A gantry's rack drive hangs on this part, under two bulkheads. Take the pinion's axis at the bulkheads' lower edges as datum, x away from the rail, y along it.

The bulkheads are 10 mm thick, centred at y ±145, and run from x -45 to 58. The rail's head ends at x -52, and the rack's top lies 17 mm below datum. The 52 mm pinion passes down through the part and swings 4.6 mm away from the rail and 2 mm toward it. Screws from above: M10 at (-24, -75) and (0, 62), with 12 mm of thread, and M6 at (-36, 71) and (-36, 101). From below, a guard takes M5 at (20, ±48). The pinion's teeth, 27 mm below datum, bring 3.3 kN along the rail and 1.2 kN away from it. 120 a year, in a dusty hall.

The space between bulkheads and rack is only 17 mm high, so the part is a single flat plate: S235, 12 mm thick, which leaves 5 mm over the rack. That thickness also uses the full 12 mm of the M10 threads, and every screw goes into a tapped hole, since no nut could be reached over the rack.

The plate is 112 x 320 mm. It stops 6 mm short of the rail's head and reaches 10 mm past each bulkhead, which gives the weld a ledge.

The pinion's hole is 70 mm across and set 2 mm away from the rail, because the pinion swings further that way. The teeth run below the plate and pass the hole only when the drive is lowered in or lifted out; at both ends of the swing they then have about 5 mm or more around them.

Laser cutting gives the outline and the large hole; the small ones are drilled and tapped, and the plate is welded in and painted.

The model, in FreeCAD:

```python
"""Drive shelf."""

import FreeCAD as App
import Part
from FreeCAD import Vector

UP = Vector(0, 0, 1)
DOWN = Vector(0, 0, -1)


def grid(xs, ys, zs):
    return [(x, y, z) for x in xs for y in ys for z in zs]


def pair(half, middle=0):
    return (middle - half, middle + half)


MODULE = 2
PINION_TEETH = 24
PINION_R = MODULE * PINION_TEETH / 2
HANGER_T, BAY = 10, 140  # the drive's bay
SHELF_T = 12
SHELF_HOLE = 70
GUARD_HOLES = grid([20], pair(48), [-SHELF_T])
PIVOT = (-PINION_R, -75)
HOLD_DOWN = (0, 62)
LUG_HOLES = grid([-36], (71, 101), [0])


def holes(spots, way, d, depth):
    return [Part.makeCylinder(d / 2, depth, Vector(*spot), way) for spot in spots]


def oblong(u, v, z, radius):
    """A plate with rounded upright edges."""
    box = Part.makeBox(u[1] - u[0], v[1] - v[0], z[1] - z[0], Vector(u[0], v[0], z[0]))
    upright = [e for e in box.Edges if e.BoundBox.ZLength > (z[1] - z[0]) / 2]
    return box.makeFillet(radius, upright)


def drive_holes():
    """What a shelf needs to carry a drive unit."""
    return (
        holes([(2, 0, 0)], DOWN, SHELF_HOLE, SHELF_T)
        + holes([(*PIVOT, 0), (*HOLD_DOWN, 0)], DOWN, 10, SHELF_T)
        + holes(LUG_HOLES, DOWN, 6, SHELF_T)
        + holes(GUARD_HOLES, UP, 5, SHELF_T)
    )


shelf = oblong((-46, 66), pair(BAY + HANGER_T + 10), (-SHELF_T, 0), 5)
shelf = shelf.cut(drive_holes())

result = shelf
Part.show(result)
```
